Above and to the right of a plasma etcher's chamber door, a sunk front surface must close the frame without touching the chamber or the door's gear; 12 are needed a year. Measured left from the right post and down from the top rail, it runs to a neighbouring panel 739 mm left and to the sill 850 down, its face lies 20 behind the frame's front, and a flat border lies on that front, with its edge 2.5 from post and rail. Through its plane pass the chamber's flange, 103 to 713 left and 180 to 840 down; the hinge's lugs, out to 44 left and from 347.5 to 672 down, with an 8 mm water hose clipped above and below them; and the arm of a stay, which swivels on the flange's top edge, 424 left, reaches to 241 left when the door is shut, and stands 32 above it.

What remains round the door is an L, so I cut it in one piece from 2 mm DC01, 737.5 x 848.5, and fold a 22 mm flange forward along its top and right edges. The flanges set the face 20 behind the frame's front and end behind the border's edge, where the two can be welded. They clear post and rail by 0.5.

The opening leaves 3 beside the chamber's flange and 4 above it. At the hinge it widens by 60 over a height of 420. That clears the lugs by 4 at the side, and leaves 38 below and 57.5 above them for the clipped hoses. Only 39.5 of the sheet's width is left there, and the folded flange keeps that strip stiff.

For the stay there is a notch 255 wide and 31 high. Its top lies 35 above the chamber's flange, so the stay passes with 3 to spare.

The model, in OpenSCAD:

```openscad
// Main fascia, lying face up: x runs right, y up the machine and z forward,
// from the middle of the outline, on the sheet's back.
// The constants are places in the machine: x to the right, with the right post
// at 1050; y back from the frame's front; z up from the floor, with the top
// rail at 1800.

$fn = 96;

EPS = 0.01;

SHEET = 2;
CORNER_GAP = 0.4;
FRAME_X = [10, 1090];
SILL_Z = 950;
TOP_Z = 1850;
POST_W = 40;
RAIL = 50;
BAY_X = [FRAME_X[0] + POST_W, FRAME_X[1] - POST_W];
FASCIA_Y = 20;
RECESS_X = [BAY_X[0] + 0.5, BAY_X[1] - 0.5];
RECESS_TOP = TOP_Z - RAIL - 0.5;
SEAM_X = 311;
SEAM = 1;
MOUTH_X = [303, 950];
MOUTH_TOP = 1624;
// The notches open into the mouth.
STAY_NOTCH = [[580, 835], [MOUTH_TOP - EPS, 1655]];
HINGE_NOTCH = [[MOUTH_X[1] - EPS, 1010], [1090, 1510]];
MAIN_FASCIA = [[SEAM_X + SEAM, RECESS_X[1]], [SILL_Z + SEAM, RECESS_TOP]];

function middle(span) = (span[0] + span[1]) / 2;
function length(span) = span[1] - span[0];

module block(xs, ys, zs) {
    translate([xs[0], ys[0], zs[0]])
        cube([length(xs), length(ys), length(zs)]);
}

// Section of a flange folded up at x = edge, bent to an inside radius of t.
module fold_section(edge, deep, t) {
    steps = $fn / 4;
    centre = [edge - 2 * t, 2 * t];
    polygon(concat(
        [[edge - 3 * t, 0]],
        [for (i = [0 : steps]) let (a = -90 + 90 * i / steps)
            centre + 2 * t * [cos(a), sin(a)]],
        [[edge, deep], [edge - t, deep]],
        [for (i = [0 : steps]) let (a = -90 * i / steps)
            centre + t * [cos(a), sin(a)]],
        [[edge - 3 * t, t]]
    ));
}

// Sheet on z = 0 with flanges folded up on the east and north sides;
// wide and high are outside sizes. East laps the corner.
module pan(wide, high, deep, t) {
    xs = [-wide / 2, wide / 2 - 2 * t];
    ys = [-high / 2, high / 2 - 2 * t];
    block(xs, ys, [0, t]);

    // East
    translate([0, ys[1], 0])
        rotate([90, 0, 0])
            linear_extrude(length(ys))
                fold_section(wide / 2, deep, t);
    block([wide / 2 - t, wide / 2], [-high / 2, high / 2], [2 * t, deep]);

    // North
    translate([xs[0], 0, 0])
        rotate([90, 0, 90])
            linear_extrude(length(xs))
                fold_section(high / 2, deep, t);
    block([-wide / 2, wide / 2 - t - CORNER_GAP], [high / 2 - t, high / 2], [2 * t, deep]);
}

// Cuts the machine's [xs, zs] through the sheet of the piece with this outline.
module window(outline, opening) {
    translate([-middle(outline[0]), -middle(outline[1]), 0])
        block(opening[0], opening[1], [-EPS, SHEET + EPS]);
}

outline = MAIN_FASCIA;
windows = [[MOUTH_X, [SILL_Z, MOUTH_TOP]], STAY_NOTCH, HINGE_NOTCH];

difference() {
    pan(length(outline[0]), length(outline[1]), FASCIA_Y + SHEET, SHEET);
    for (opening = windows)
        window(outline, opening);
}
```
